This piece carries a tilting camera cradle on four rubber dampers in the nose of a small drone.
- Datum: centre of the drone's motors, y forward, deck surface z = 23.
- Dampers at (±12, 53.5) and (±4.5, 37.3): their balls end at z = 26.7, then a 3.4 mm neck 1.9 mm long and a 5 mm flange.
- Cradle: pivots on x at y = 47.6, z = 26.1. Its 4.6 mm hubs end at x = ±10.48. An M1.6 screw and a 4 mm spring washer come from outside on each side and clamp with 35 N.
- The camera and its screw heads are 16.9 mm wide and swing through the front.
- Tilt runs from level to 38° up. At 38° the cradle's rear edges stand upright at y = 45.0, x = 7 to 8.15. When level, its tails rise to z = 26.68 behind the pivot.
- Everything floats 0.7 mm; touch nothing. A cover lies above z = 30.6 at the front dampers.
- Moving mass 5.5 g, up to 10 g acceleration in flight and 20 g when the drone meets a wall.
- 15,000 a year.

The load is only 0.0055 kg x 196 m/s² = 1.1 N, so the neighbours decide the shape. It is a PC moulding, 1.9 mm thick to suit the damper necks.

Four round eyes, 6.9 mm across before the front gap trims two of them, are joined by a frame that is open at the front. The 17.8 mm gap between the front eyes lets the camera's screw heads swing through.

A lug 1.5 mm thick hangs down at each side, with its inner face at x = 10.5 against the hub. Screw and washer squeeze the lug against the hub, so the clamp force doesn't bend it. The lug's radius of 2.1 mm gives the washer a full flat, and leaves 1 mm above the deck for the 0.7 mm float. A rib ties it to the frame.

The flat underside stops the tilt at level. Two posts, 2.4 mm high, stop it at 38°. The mould parts at the underside, with a side pin for each 1.8 mm pivot hole.

The part in CadQuery (millimetres):

```python
"""Camera carrier."""

import cadquery as cq

DRAFT = 1
FAR = 80  # past the end of any piece
PLATE_Z, PLATE_T = 21, 2
DECK_Z = PLATE_Z + PLATE_T
SIDES = (1, -1)
FRONT_DAMPERS = [(side * 12, 53.5) for side in SIDES]
REAR_DAMPERS = [(side * 4.5, 37.3) for side in SIDES]  # the camera's lead runs back between them
DAMPERS = FRONT_DAMPERS + REAR_DAMPERS
BALL_H = 3.7
NECK_D = 3.4
EYE_R = 3.45  # outer radius of the eyes round the damper necks
CARRIER_Z, CARRIER_T = DECK_Z + BALL_H, 1.9
CARRIER_TOP = CARRIER_Z + CARRIER_T
CARRIER = [(4.5, 33.85), (7.9, 37), (8.5, 39.9), (12, 41.5), (12, 49.7), (14.4, 51.3), (9.9, 51.3), (10.5, 50.1), (10.5, 44.95), (7, 44.95), (7, 43)]
CARRIER_GAP = 17.8  # between its front eyes, where the heads of a camera's screws pass
PIVOT = (47.6, 26.1)
LUG_X, LUG_T, LUG_R, PIVOT_CLEAR = 10.5, 1.5, 2.1, 1.8
LUG_RIB = [(41.7, CARRIER_Z), (46.7, 24.25), (49.3, 25.5), (50.2, CARRIER_Z)]
STOP_POST, STOP_POST_AT, STOP_POST_H = (2, 2.5), (8, 43.7), 2.4  # ends the tilt upward


def whole(half):
    """An outline from its right half."""
    return [*half, *[(-x, y) for x, y in reversed(half)]]


def level(z):
    return cq.Workplane("XY", origin=(0, 0, z))


carrier = (
    level(CARRIER_Z)
    .polyline(whole(CARRIER))
    .close()
    .extrude(CARRIER_T)
    .pushPoints(DAMPERS)
    .circle(EYE_R)
    .extrude(CARRIER_T)
    .pushPoints(DAMPERS)
    .circle(NECK_D / 2)
    .cutBlind(CARRIER_T)
    .moveTo(0, FRONT_DAMPERS[0][1])
    .rect(CARRIER_GAP, 2 * EYE_R)
    .cutBlind(CARRIER_T)
)

for side in SIDES:
    lug = (
        cq.Workplane("YZ", origin=(side * LUG_X, 0, 0))
        .moveTo(*PIVOT)
        .circle(LUG_R)
        .extrude(side * LUG_T)
        .moveTo(PIVOT[0], (PIVOT[1] + CARRIER_TOP) / 2)
        .rect(2 * LUG_R, CARRIER_TOP - PIVOT[1])
        .extrude(side * LUG_T)
        .polyline(LUG_RIB)
        .close()
        .extrude(side * LUG_T)
    )
    stop_post = (
        level(CARRIER_TOP)
        .moveTo(side * STOP_POST_AT[0], STOP_POST_AT[1])
        .rect(*STOP_POST)
        .extrude(STOP_POST_H, taper=DRAFT)
    )
    carrier = carrier.union(lug).union(stop_post)

pivot_hole = cq.Workplane("YZ").moveTo(*PIVOT).circle(PIVOT_CLEAR / 2).extrude(FAR / 2, both=True)

result = carrier.cut(pivot_hole)
```
